A guide wheel steadies a tall robot from outside one of its drive wheels, and needs a bracket from the base plate. Datum is the drive axle, 75 mm above the floor, and the outer face of its 150 mm tyre. The guide wheel turns on an M10 screw 40 mm below the axle, its middle 34.5 mm outside that face, with an 18 mm spacer and half of a 9 mm bearing inboard of it. The drive's axle nut sticks out 15 mm and drops to 54 mm above the floor; the tyre rises 10 mm. The plate's underside is 125 mm up. At 91.5 mm behind the axle and 85.5 mm ahead of it, it has a 9 mm hole 38 mm inboard of the face and a seat for a 5 mm dowel 18 mm inboard. A block starts 100 mm ahead of the axle. Thresholds put 1,200 N upward on the wheel. 200 a year.

The drive wheel fills the direct way up, so the bracket is a stirrup: two 25 mm legs pass the tyre and meet under the axle nut, with their top edge 51 mm above the floor, 3 mm below the nut's lowest point. Its lower edge keeps 19 mm off the floor. The front leg ends 2 mm short of the block.

It is cut from 8 mm S235 and folded on a 10 mm radius, so that two feet reach in under the plate. Holes are drilled, tapped and reamed after folding, in one jig that seats the feet, because a fold can't hold a dowel's position. Each foot has an M8 thread and a dowel; the axle screw has its own M10 thread.

Each foot takes 600 N, 40.5 mm outside the edge where it bears on the plate: 24 N m on a section of 25 by 8 mm, or 91 MPa, against a yield of 235. The finish is powder coat.

The model, in CadQuery:

```python
"""Outrigger bracket. A stirrup that passes under the drive's axle nut at full droop; its two feet are folded in under the base plate.

x runs ahead, toward the robot's end B, y outward, from the aisle toward the shelf, and z up from the floor.
The drive axle lies at x = 75, z = 75, and the outer face of its tyre at y = 250.
"""

import cadquery as cq

AXLE_X = 75
DOWEL = (5, 14)
DOWEL_PLAY = 0.02
OUTRIGGER = dict(d=70, w=20, tread=6, bearing=(10, 30, 9), ring=17, spacer=18)  # an unsprung wheel under the tower; in line with the drive axles, it rolls in any turn
OUTRIGGER_BRACKET = dict(y=254, t=8, radius=10, legs=(-91.5, 85.5), w=25, knee=88, flat=16, boss=16, tip=198, screw=212, dowel=232)  # it straddles the shelf-side drive wheel
BASE_Z = 125


def side_plane(y):
    """Sketch x, z as seen from the aisle."""
    return cq.Workplane("XZ", origin=(0, y, 0))


def end_plane(x):
    """Sketch y, z as seen from end B."""
    return cq.Workplane("YZ", origin=(x, 0, 0))


ENDS = (-1, 1)

y, t, radius, legs, w, knee, flat, boss, tip, screw, dowel = OUTRIGGER_BRACKET.values()
axle, top = OUTRIGGER["d"] / 2, BASE_Z - t - 2 * radius
inner = [[(x - e * w / 2, top), (x - e * w / 2, knee), (e * flat, axle + boss)] for e, x in zip(ENDS, legs)]
outer = [[(x + e * w / 2, top), (x + e * w / 2, knee - boss), (e * (flat + boss / 2), axle - boss)] for e, x in zip(ENDS, legs)]

bracket = (
    side_plane(y)
    .center(AXLE_X, 0)
    .polyline(outer[0] + outer[1][::-1] + inner[1] + inner[0][::-1])
    .close()
    .extrude(-t)
    .edges("|Y and (not >Z)")
    .fillet(radius)
    .pushPoints([(0, axle)])
    .hole(OUTRIGGER["bearing"][0], t)
)

for x in legs:
    bracket = bracket.union(
        end_plane(AXLE_X + x)
        .moveTo(y, top)
        .lineTo(y, BASE_Z - t - radius)
        .tangentArcPoint((y - radius, BASE_Z - t), relative=False)
        .lineTo(tip, BASE_Z - t)
        .lineTo(tip, BASE_Z)
        .lineTo(y - radius, BASE_Z)
        .tangentArcPoint((y + t, BASE_Z - t - radius), relative=False)
        .lineTo(y + t, top)
        .close()
        .extrude(w / 2, both=True)
    )

result = (
    bracket.copyWorkplane(cq.Workplane("XY", origin=(AXLE_X, 0, BASE_Z)))
    .pushPoints([(x, screw) for x in legs])
    .hole(8, t)
    .pushPoints([(x, dowel) for x in legs])
    .hole(DOWEL[0] - DOWEL_PLAY, t)
)
```
